A geared motor bends a robot finger through this screw, which also has to hold the finger when the motor is off.

Measure from the bearing seat in the housing, plus toward the finger. The nut is bronze, M4 × 0.7, and works between +1.8 and +16.8 mm. Nothing may reach past +17.6, where a crank pin sweeps by. The housing's end wall runs from 0 to +1.5 with a 4.75 mm bore, and a 3 × 1 O-ring seals there.

On the minus side come a thrust bearing, 6 × 12 × 4.5, and a 6 × 9 shim of 0.1 to 0.5 mm. Next is a fixed bronze face that takes thrust the other way, 6.05 mm from the seat with a 0.3 mm shim. A 6 mm bore, 1.75 mm long, follows it. The motor's blade, 1.1 mm thick, 3 mm wide and 2.2 mm long, enters from that end, its root at −8.2.

The finger pulls with up to 1120 N toward plus; the motor turns with 0.17 N m. Damp air, grease. Make 2,000 a year.

All the pull has to go into the bearing and none into the motor, so the screw needs a collar of its own behind the bearing. Everything but the drive slot is round: I turn it from 303 stainless, which cuts freely and stands damp.

The thread runs out to +16.9 mm, just past the nut's highest position and 0.7 mm short of the crank pin. At its root a round relief, 3 mm in diameter, holds the O-ring and gives the thread a run-out. This is the weakest section: 1120 / 7.07 = 158 MPa.

A 6 mm seat centres the bearing. The collar is 9.2 mm across and 1.2 mm thick, sheared at 1120 / (π × 6 × 1.2) = 50 MPa. Its other face meets the bronze with 0.05 mm of play. Behind it a 5.97 mm journal, 2 mm long, runs in the bore.

The motor's blade enters a milled slot 1.2 mm wide and 2.3 mm deep, so it passes on torque but no thrust.

The part in CadQuery (millimetres):

```python
"""Lead screw. z runs along it toward the finger; the bearing seat in the housing lies at z = -23.5."""

import cadquery as cq

PLAY = 0.03
THRUST_SEAT = -23.5
COLLAR_LENGTH = 1.2
COLLAR_D = 9.2
JOURNAL_LENGTH = 2
SCREW_D = 4
SCREW_TIP = -6.6
SCREW_RELIEF = (-21.9, -23.3)
SEAL = (3, 1)
SCREW_THRUST = (6, 12, 4.5)
SCREW_SHIM = (6, 9, 0.3)
MOTOR_SHAFT = 3
BLADE_SLOT = (1.2, 2.3)
COLLAR_Z = THRUST_SEAT - SCREW_THRUST[2] - SCREW_SHIM[2]
SCREW_END = COLLAR_Z - COLLAR_LENGTH - JOURNAL_LENGTH


def turned(*points):
    """A solid of revolution about z from its half section (radius, z)."""
    return cq.Workplane("XZ").polyline(points).close().revolve(360, (0, 0, 0), (0, 1, 0))


def make_lead_screw():
    """M4 x 0.7 screw with a round relief, a collar between two journals, and the slot for the gearmotor's blade."""
    r, seat, journal, (top, foot) = SCREW_D / 2, SCREW_THRUST[0] / 2, (SCREW_THRUST[0] - PLAY) / 2, SCREW_RELIEF
    screw = turned((0, SCREW_TIP), (r - 0.5, SCREW_TIP), (r, SCREW_TIP - 0.5), (r, THRUST_SEAT), (seat, THRUST_SEAT - 1), (seat, COLLAR_Z), (COLLAR_D / 2, COLLAR_Z),
                   (COLLAR_D / 2, COLLAR_Z - COLLAR_LENGTH), (journal, COLLAR_Z - COLLAR_LENGTH), (journal, SCREW_END + 0.2), (journal - 0.2, SCREW_END), (0, SCREW_END))
    groove = (
        cq.Sketch()
        .push([(SEAL[0] / 2 + 1, (top + foot) / 2)])
        .rect(2, top - foot)
        .reset()
        .vertices()
        .fillet(SEAL[1] / 2)
    )
    relief = cq.Workplane("XZ").placeSketch(groove).revolve(360, (0, 0, 0), (0, 1, 0))
    slot = (
        cq.Workplane("XY", origin=(0, 0, SCREW_END))
        .slot2D(MOTOR_SHAFT + BLADE_SLOT[0], BLADE_SLOT[0], 90)
        .extrude(BLADE_SLOT[1])
    )
    return screw.cut(relief).cut(slot)


result = make_lead_screw()
```
